- Where a drone's arm leaves the body shell, this part closes the gap against rain and steadies the arm.
- Datum: the plane of the shell's mouth, positive outward.
- The shell is thin plastic, 38 mm outside and 34.6 mm inside at the mouth. That bore stays straight for about 6 mm inward and then widens.
- The arm is a 30 mm tube with a 1.5 mm wall, stiffened inside from +7 to +25 mm. The frame inside holds it on its true line, and the shell's mouth may lie a little off that line.
- Seal: an O-ring 30 × 1.5.
- The frame is sized to take the rotor's whole lift. The tube must not rattle, and must slide out for repair without parting the shell.
- Rain, wet snow, vibration. 160 a year.

The shell's mouth may be off line and the tube is not, so the tube has to place this part. The spigot is 34.1 mm in a 34.6 mm mouth, which leaves 0.25 mm all round for glue. I fit it with the tube in its 30.2 mm bore and let it float until the glue sets.

Sealing and clamping want opposite things, a whole ring and a split one. The first 12 mm outside the shell stay whole and hold the O-ring in a 32.4 mm groove, where the 1.5 mm cord is squeezed to 1.2. The last 8 mm are a band with a 2 mm slit, freed from the ring by a 1 mm cross slit over its upper part. An M3 screw in the lugs closes the band over the stiffened stretch of tube and leaves the seal round.

It is milled from 6061, so the screw's thread can be cut straight into one lug.

The model, in CadQuery:

```python
"""Collar."""

import cadquery as cq

CLEAR = {2: 2.4, 2.5: 2.9, 3: 3.4, 4: 4.5}
ARM_SEAT = 30.2  # for tube within 0.1
COLLAR_D, COLLAR_L, SPIGOT_D, SPIGOT_L = 39, 21, 34.1, 8  # the spigot floats in its glue, and the tube lines the collar up
LUG_W, LUG_H, LUG_L, COLLAR_SLIT, CROSS_SLIT, CROSS_SLIT_Y = 12, 27, 8, 2, 1, 6
COLLAR_SCREW = (0, 23.2, COLLAR_L - LUG_L / 2)
SEAL_Z, SEAL_W, SEAL_D = 4, 2.2, 32.4  # groove for an O-ring 30 x 1.5

lug = COLLAR_L - LUG_L
low = (True, False, False)

band = (
    cq.Workplane("XY", origin=(0, 0, lug))
    .box(LUG_W, LUG_H, LUG_L, centered=low)
    .edges("|Z and >Y")
    .fillet(1)
    .union(cq.Workplane("XY", origin=(0, 0, lug)).circle(COLLAR_D / 2).extrude(LUG_L))
    .edges("|Z")
    .filter(lambda e: 1 < e.Center().y < COLLAR_D / 2)
    .fillet(1.6)
)

collar = (
    cq.Workplane("XY")
    .circle(SPIGOT_D / 2)
    .extrude(-SPIGOT_L)
    .union(cq.Workplane("XY").circle(COLLAR_D / 2).extrude(lug))
    .union(band)
    .cut(cq.Workplane("XY", origin=(0, 0, -SPIGOT_L)).circle(ARM_SEAT / 2).extrude(COLLAR_L + SPIGOT_L))
    .edges(cq.selectors.NearestToPointSelector((0, 0, COLLAR_L)))
    .chamfer(0.5)
)

collar = (
    collar
    .cut(cq.Workplane("XY", origin=(0, 0, SEAL_Z)).circle(SEAL_D / 2).extrude(SEAL_W))
    .cut(cq.Workplane("XY", origin=(0, 0, lug)).box(COLLAR_SLIT, LUG_H, LUG_L, centered=low))
    .cut(
        cq.Workplane("XY", origin=(0, CROSS_SLIT_Y, lug - CROSS_SLIT))
        .box(2 * COLLAR_D, LUG_H - CROSS_SLIT_Y, CROSS_SLIT, centered=low)
    )
    .cut(cq.Workplane("YZ", origin=COLLAR_SCREW).circle(CLEAR[3] / 2).extrude(LUG_W / 2))
    .cut(cq.Workplane("YZ", origin=COLLAR_SCREW).circle(3 / 2).extrude(-LUG_W / 2))
)

result = collar
```
